A toy robot's head is built between two of these pieces, front and rear, 100,000 a year. From the middle of the piece (x sideways, y up), the front one takes eye pins at (±26, 0) and the pegs of a face at (±13, 0), of a jaw at (±13, −11.8) and of two brows at (±13, 11.8). The rear one takes pins at (±26, 0) and (±13, −11.8). All are split pegs with 7.4 mm shanks whose barbs open behind a 7.6 mm bore, in a mouth 8.6 mm wide and 2 mm deep, in a piece 6.5 mm thick. A child may pull at the trim until a peg lets go, at up to 35 N. The head should look like a rounded oval, and the torso's top lies 20.1 mm below the middle.

Front and rear need overlapping sets of holes, so one moulding with all of them does both jobs and can't be mixed up. Three more holes, in the middle and 13 mm above and below it, leave the child places to build on.

The outline is an oval of four arcs, 64.8 by 38.8 mm. It keeps 6.4 mm from the outermost holes to the edge and clears the torso by 0.7 mm. The corner holes at 11.8 mm suit it: their 10.8 mm rings just stay inside the upper and lower arcs, where at 13 mm they would break out by 1 mm.

ABS takes the knocks and colour of a toy. Both faces are sunk to a 1.5 mm web inside a rim, with a full-height ring round each hole where the barbs pull, so no thick mass sinks. The plate parts at its middle plane, with 1 degree of draft each way on its outer edge, in its mouths and on the walls of its pockets, rings and ribs. Those walls are up to 2.5 mm deep and would drag in the mould if they stood straight; the draft thickens them by 0.04 mm a side at the web. The mouths are alike on both faces, so the plate fits either way round.

CAD program (build123d, mm):

```python
"""Oval plate."""

from functools import cache
from math import atan2, degrees, dist
from build123d import *

PITCH = 13
THICK = PITCH / 2
BORE, MOUTH, MOUTH_DEPTH, RING = 7.6, 8.6, 2, 10.8
RIM, RIB, RIB_SUNK, POCKET_DEPTH, POCKET_R = 1.1, 1.2, 1, 2.5, 0.55
KNOT_D, KNOT_H = 1.6, 0.3  # the round pad in the middle of each rib between holes at least 13 mm apart
LEAD_IN, EDGE_R, DRAFT = 0.3, 0.3, 1
OVAL_A, OVAL_B, OVAL_END_R, OVAL_CORNER_Y = 32.4, 19.4, 13.5, 11.8
HUB_RING = 12


def grid(columns, rows):
    return [((i - (columns - 1) / 2) * PITCH, (j - (rows - 1) / 2) * PITCH) for i in range(columns) for j in range(rows)]


def turned(profile):
    """A solid of revolution about Z, from (r, z) corners."""
    with BuildPart() as solid:
        with BuildSketch(Plane.XZ):
            Polygon(*profile, align=None)
        revolve(axis=Axis.Z)
    return solid.part


def hole_half(depth):
    """The kit's hole from a face at z = 0 down to depth: lead-in, mouth for the barb, bore."""
    r, m = BORE / 2, MOUTH / 2
    return [(m + LEAD_IN, 0), (m + 0.03, -LEAD_IN), (m, -MOUTH_DEPTH), (r + 0.016 * (depth - MOUTH_DEPTH), -MOUTH_DEPTH), (r, -depth)]


@cache
def through_hole(thick=THICK):
    upper = [(r, z + thick / 2) for r, z in hole_half(thick / 2)]
    upper = upper if thick > THICK else [*upper[:3], (BORE / 2, upper[3][1])]  # a short bore needs no draft
    return turned([(0, thick / 2), *upper, *[(r, -z) for r, z in reversed(upper) if z > 0], (0, -thick / 2)])


def pockets(room, holes, wide=()):
    """What is sunk between the rim and the rings, with round corners."""
    with BuildSketch() as middle:
        add(room)
        offset(amount=-POCKET_R)
        for hole in holes:
            with Locations(hole):
                Circle((HUB_RING if hole in wide else RING) / 2 + POCKET_R, mode=Mode.SUBTRACT)
    with BuildSketch() as sunk:
        for face in middle.faces():
            if face.area > 0.5:
                add(Face(face.outer_wire().offset_2d(POCKET_R), [w.offset_2d(-POCKET_R) for w in face.inner_wires()]))
    return sunk.sketch


def drafted(outline, z, end, angle=DRAFT):
    """Draws an outline in from both sides, from height z to height end; it narrows by the angle, or widens if that is negative."""
    solids = []
    for face in outline.faces():
        with BuildPart() as solid:
            extrude(Pos(0, 0, -z) * face, z - end, dir=(0, 0, 1))
            draft(solid.faces().sort_by(Axis.Z)[1:-1], Plane.XY.offset(-z), angle)
            mirror(about=Plane.XY)
        solids.append(solid.part)
    return solids


def perforated(blank, room, holes, thick=THICK, wide=()):
    """Sinks both faces of a blank to a web, leaves a ring round each hole and a low rib from ring to ring."""
    sunk = drafted(pockets(room, holes, wide), thick / 2, thick / 2 - POCKET_DEPTH)
    rib = drafted(Rectangle(PITCH - RING + 1, RIB), thick / 2 - RIB_SUNK, 0, -DRAFT)
    knot = drafted(Circle(KNOT_D / 2), thick / 2 - RIB_SUNK + KNOT_H, 0, -DRAFT)
    with BuildPart() as piece:
        add(blank)
        add(sunk, mode=Mode.SUBTRACT)
        pairs = [(a, b) for a in holes for b in holes if a < b and dist(a, b) < PITCH + 0.1]
        with Locations([Location(((a[0] + b[0]) / 2, (a[1] + b[1]) / 2), degrees(atan2(b[1] - a[1], b[0] - a[0]))) for a, b in pairs]):
            add(rib)
        with Locations([((a[0] + b[0]) / 2, (a[1] + b[1]) / 2) for a, b in pairs if dist(a, b) > PITCH - 0.1 and a not in wide and b not in wide]):
            add(knot)
        with Locations(holes):
            add(through_hole(thick), mode=Mode.SUBTRACT)
    return piece.part


def plate(outline, holes, thick=THICK):
    """A kit plate, parted at its middle plane."""
    with BuildPart() as blank:
        extrude(outline, thick / 2, dir=(0, 0, 1))
        draft(blank.faces().sort_by(Axis.Z)[1:-1], Plane.XY, DRAFT)
        fillet(blank.faces().sort_by(Axis.Z)[-1].edges(), EDGE_R)
        mirror(about=Plane.XY)
    with BuildSketch() as room:
        add(outline)
        offset(amount=-RIM, kind=Kind.INTERSECTION)
    return perforated(blank.part, room.sketch, holes, thick)


end = OVAL_A - OVAL_END_R
crown = (end**2 + OVAL_B**2 - OVAL_END_R**2) / (2 * (OVAL_B - OVAL_END_R))
x = end * crown / (crown - OVAL_END_R)
y = (crown - OVAL_B) * OVAL_END_R / (crown - OVAL_END_R)
with BuildSketch() as outline:
    with BuildLine():
        for s in (1, -1):
            ThreePointArc((s * x, s * y), (0, s * OVAL_B), (-s * x, s * y))
            ThreePointArc((s * x, -y), (s * OVAL_A, 0), (s * x, y))
    make_face()
corners = [(i * PITCH, j * OVAL_CORNER_Y) for i in (1, -1) for j in (1, -1)]

result = plate(outline.sketch, grid(5, 1) + [(0, PITCH), (0, -PITCH)] + corners)
```
